When a 28 kg battery is drawn out of a robot vehicle along its tray, something must bridge it, stop it before it falls, and keep its inner end from rising. Taking the top of the tray's side flanges as zero, the battery's case is 220 mm wide and its top is at 170 mm; on top it has a lug 4 mm high at the inner end, which must pass under until a removable M6 thumb screw, 8 mm long under its head, catches it on the centreline, and a terminal block 14 mm high at the outer end, which must not pass, so that the battery goes in one way only. M8 threads lie under the flanges 141 mm either side of the centreline; the tipping battery lifts with about 45 N, a person may pull with 200 N, and 60 are needed a year.

The loads are small, so a folded strip does: 3 mm S235, 40 wide, laser cut and bent four times into a hat. No tool is needed beyond the press brake.

The height does the sorting. The crown's underside is at 176, which clears the case by 6 and the lug by 2. The terminal block reaches 184 and strikes it, so a reversed battery can't go in.

The stop screw is threaded into the crown itself. From the top face at 179 its 8 mm reach 171, 1 above the case, and overlap the lug by 3. With the screw out, the battery slides free.

The legs stand 228 apart inside, 4 clear of the case on either side. The feet turn outward for 38, with 9 mm holes over the M8 threads, where a key reaches them from above.

The model, in build123d:

```python
"""Battery strap. Heights count from the ground under the vehicle: the top of the tray's flanges lies at z = 231."""

import math
from functools import cache
from build123d import *

PITCH = {3: 0.5, 4: 0.7, 5: 0.8, 6: 1, 8: 1.25, 10: 1.5, 12: 1, 22: 1, 25: 1.5}  # coarse to M10, fine above
CLEARANCE = {3: 3.4, 4: 4.5, 5: 5.5, 6: 6.6, 8: 9, 10: 11}  # ISO 273, medium
EDGE = 0.5  # lead-in chamfer
PLATE_Z = 213
PLATE_T = 15
FLOOR_Z = PLATE_Z + PLATE_T  # top of the plate that the tray's flanges lie on
BATTERY_L, BATTERY_W, BATTERY_H, BATTERY_X = 340, 220, 230, 205
TRAY_T = 3
TRAY_Z = 168
TRAY_FLANGE = 38
TRAY_PLAY = 4
TRAY_SCREWS = (65, 205)
STRAP_X = 305
STRAP_W = 40
STRAP_GAP = 6
STOP_SCREW_M = 6
TRAY_HALF = BATTERY_W / 2 + TRAY_PLAY + TRAY_T
TRAY_SCREW_Y = TRAY_HALF + TRAY_FLANGE - 14
BAR_W = 30
BAR_X = BATTERY_X + BATTERY_L / 2 + BAR_W / 2
BATTERY_TOP = TRAY_Z + TRAY_T + BATTERY_H
STRAP_Z = BATTERY_TOP + STRAP_GAP


def half_section(points, edge=EDGE):
    """The half section through (radius, height) points, for revolving; square outside corners are chamfered."""
    corners = [Vector(r, 0, z) for r, z in points]
    sense = sum(a.cross(b).Y for a, b in zip(corners, corners[1:] + corners[:1]))
    outline = []
    for before, at, after in zip(corners[-1:] + corners, corners, corners[1:] + corners[:1]):
        a, b = at - before, after - at
        if edge and at.X > 0 and a.normalized().cross(b.normalized()).Y * math.copysign(1, sense) > 0.95:
            size = min(edge, 0.4 * a.length, 0.4 * b.length)
            outline += [at - a.normalized() * size, at + b.normalized() * size]
        else:
            outline.append(at)
    return Face(Wire.make_polygon(outline))


def sink(points):
    """Cuts a hole of this section at each current location, down its z axis; it starts just above the face."""
    add(Solid.revolve(half_section([(0, EDGE), *points], 0), 360, Axis.Z), mode=Mode.SUBTRACT)


def drill_point(d, depth):
    return [(d / 2, -depth), (0, -depth - 0.3 * d)]


def drilled(d, depth):
    sink([(d / 2, EDGE), *drill_point(d, depth)])


def tapped(m, depth, blind=True):
    core = m - PITCH[m]
    sink([(m / 2, EDGE), (m / 2, -depth), *([(core / 2, -depth), *drill_point(core, depth + 3 * PITCH[m])] if blind else [(0, -depth)])])


TRAY_BOLTS, STRAP_BOLTS, BAR_BOLTS = ([(x, s * TRAY_SCREW_Y) for x in row for s in (-1, 1)] for row in (TRAY_SCREWS, [STRAP_X], [BAR_X]))


def hat_section(half, low, high, t, up):
    """A strip bent to a hat across y: its crown lies at low and its brims at high (up), or the other way round."""
    reach = TRAY_HALF + TRAY_FLANGE
    crown, brim = (low + t / 2, high + t / 2) if up else (high + t / 2, low + t / 2)
    with BuildSketch(Plane.YZ) as section:
        with BuildLine():
            FilletPolyline((-reach, brim), (t / 2 - half, brim), (t / 2 - half, crown), (half - t / 2, crown), (half - t / 2, brim), (reach, brim), radius=1.5 * t)
        trace(line_width=t)
    return section.sketch


STOP_SCREW_AT = Pos(0, 0, STRAP_Z + TRAY_T)


@cache
def make_battery_strap():
    with BuildPart() as strap:
        extrude(hat_section(TRAY_HALF, FLOOR_Z + TRAY_T, STRAP_Z, TRAY_T, False), amount=STRAP_W / 2, both=True)
        with Locations([(0, y, FLOOR_Z + 2 * TRAY_T) for _, y in STRAP_BOLTS]):
            drilled(CLEARANCE[8], TRAY_T)
        with Locations(STOP_SCREW_AT):
            tapped(STOP_SCREW_M, TRAY_T, blind=False)
    return strap.part


result = make_battery_strap()
```
